The chest support of a patient transfer robot tilts 57° on a hinge. Two like plates connect hub, chest plate and tilting cylinder, and one of them also turns an angle encoder. 40 a year.

Datum: the hinge axis, x toward the patient, y up. The hub has a 60 mm spigot and six M6 screws on a 74 mm circle. The chest plate lies against x = 62, with countersunk M6 screws at y = 32, -60 and -140. The cylinder's 20 mm pin is 110 from the axis at 231°, and pushes with 3 kN, at its peak 4.5 kN, on both plates together.

The encoder's pinion has 30 teeth of module 2, on a centre 210 away. It meets the plate between 148° and 205°. A guard slot 15 wide surrounds the mesh. A 4 mm cable passes at (40, -128). The chest plate's moment reaches 335 N m, perhaps all on one plate.

A pinion of 30 teeth at 210 mm fixes the rim at 180 teeth, 360 mm pitch diameter. I hob it on the plate itself, which saves a separate gear and keeps the teeth true to the hinge. They begin at 144°, two teeth before the first contact at 148°.

The thickness follows from the chest plate's screws, which enter the edge. In 12 mm of 6061-T6 an M6 hole leaves 3 mm on either side, and the plate still has 1.5 mm of play a side in the guard. Tilting about the lower end of the edge, 335 N m pulls about 1.25 kN on the top screw, which is little for an M6. The holes are 18 mm deep.

The blank is laser-cut, the hub seat bored and the pin hole reamed before hobbing. A 12 mm hole lets the cable through. Black anodising protects the teeth.

The model, in build123d:

```python
"""Sector."""

import math
from build123d import *

def polar(origin, length, angle):
    """The point at a length and an angle from the origin."""
    return origin[0] + length * math.cos(math.radians(angle)), origin[1] + length * math.sin(math.radians(angle))


def about(origin, points):
    return [(p[0] - origin[0], p[1] - origin[1], *p[2:]) for p in points]


HUB_SPIGOT = 60
HUB_PCD = 74
HUB_SCREWS = 6
PIN_D = 20
EYE3_ON_SECTOR = polar((0, 0), 110, 231)
MODULE = 2
SECTOR_TEETH = 180
BACKLASH = 0.15
SECTOR_T = 12
CHEST_X = 62
SECTOR = [(CHEST_X, 50, 0), (-60, 50, 40), (-120, 62, 30), (-165, 135, 0), (-220, 0, 0), (-200, -200, 0), (CHEST_X, -200, 0)]
SECTOR_SCREWS = (32, -60, -140)


def outline(corners):
    """A face through corners (x, y, radius)."""
    points, bends = [Vector(c[0], c[1]) for c in corners], []
    for before, here, after, corner in zip(points[-1:] + points, points, points[1:] + points[:1], corners):
        radius = corner[2] if len(corner) > 2 else 0
        a, b = (before - here).normalized(), (after - here).normalized()
        half = math.acos(a.dot(b)) / 2
        reach = radius / math.tan(half)
        bends.append([here + a * reach, here + (a + b).normalized() * (radius / math.sin(half) - radius), here + b * reach] if radius else [here])
    edges = []
    for bend, following in zip(bends, bends[1:] + bends[:1]):
        edges += [Edge.make_three_point_arc(*bend)] if len(bend) > 1 else []
        edges.append(Edge.make_line(bend[-1], following[0]))
    face = Face(Wire(edges))
    return face if face.normal_at().Z > 0 else -face


def ring(diameter, count, start=0):
    return [polar((0, 0), diameter / 2, start + 360 * k / count) for k in range(count)]


def plate(corners, thickness, holes=(), windows=(), origin=(0, 0)):
    """A flat plate; holes are (diameter, places)."""
    with BuildPart() as part:
        with BuildSketch():
            add(outline(about(origin, corners)))
            for window in windows:
                add(outline(about(origin, window)), mode=Mode.SUBTRACT)
            for diameter, places in holes:
                with Locations(*about(origin, places)):
                    Circle(diameter / 2, mode=Mode.SUBTRACT)
        extrude(amount=thickness)
    return part.part


def bore(diameter, start, way, depth):
    return Solid.make_cylinder(diameter / 2, depth, Plane(start, z_dir=way))


def gear(teeth):
    """The outline of an involute spur gear, with a tooth on +X."""
    pitch = MODULE * teeth / 2
    base, root, tip = pitch * math.cos(math.radians(20)), pitch - 1.25 * MODULE, pitch + MODULE
    involute = lambda r: math.tan(a := math.acos(min(base / r, 1))) - a
    half = lambda r: math.degrees((math.pi * MODULE / 2 - BACKLASH) / (2 * pitch) + involute(pitch) - involute(r))
    edges = []
    for k in range(teeth):
        at = lambda r, way, step=0: polar((0, 0), r, 360 * (k + step) / teeth + way * half(r))
        edges += [Edge.make_three_point_arc(at(root, -1), at(pitch, -1), at(tip, -1)), Edge.make_line(at(tip, -1), at(tip, 1)),
                  Edge.make_three_point_arc(at(tip, 1), at(pitch, 1), at(root, 1)), Edge.make_line(at(root, 1), at(root, -1, 1))]
    return Face(Wire(edges))


def hub_holes(*middles):
    return [(HUB_SPIGOT, middles), (6.6, [(u + x, v + y) for u, v in middles for x, y in ring(HUB_PCD, HUB_SCREWS)])]


LOOM_HOLE = (40, -128)
rim_face = gear(SECTOR_TEETH)

with BuildPart() as part:
    add(plate(SECTOR, SECTOR_T, [*hub_holes((0, 0)), (PIN_D, [EYE3_ON_SECTOR]), (12, [LOOM_HOLE])]))
    extrude(rim_face, SECTOR_T, mode=Mode.INTERSECT)
    add([bore(6, (CHEST_X, v, SECTOR_T / 2), (-1, 0, 0), 18) for v in SECTOR_SCREWS], mode=Mode.SUBTRACT)

result = part.part
```
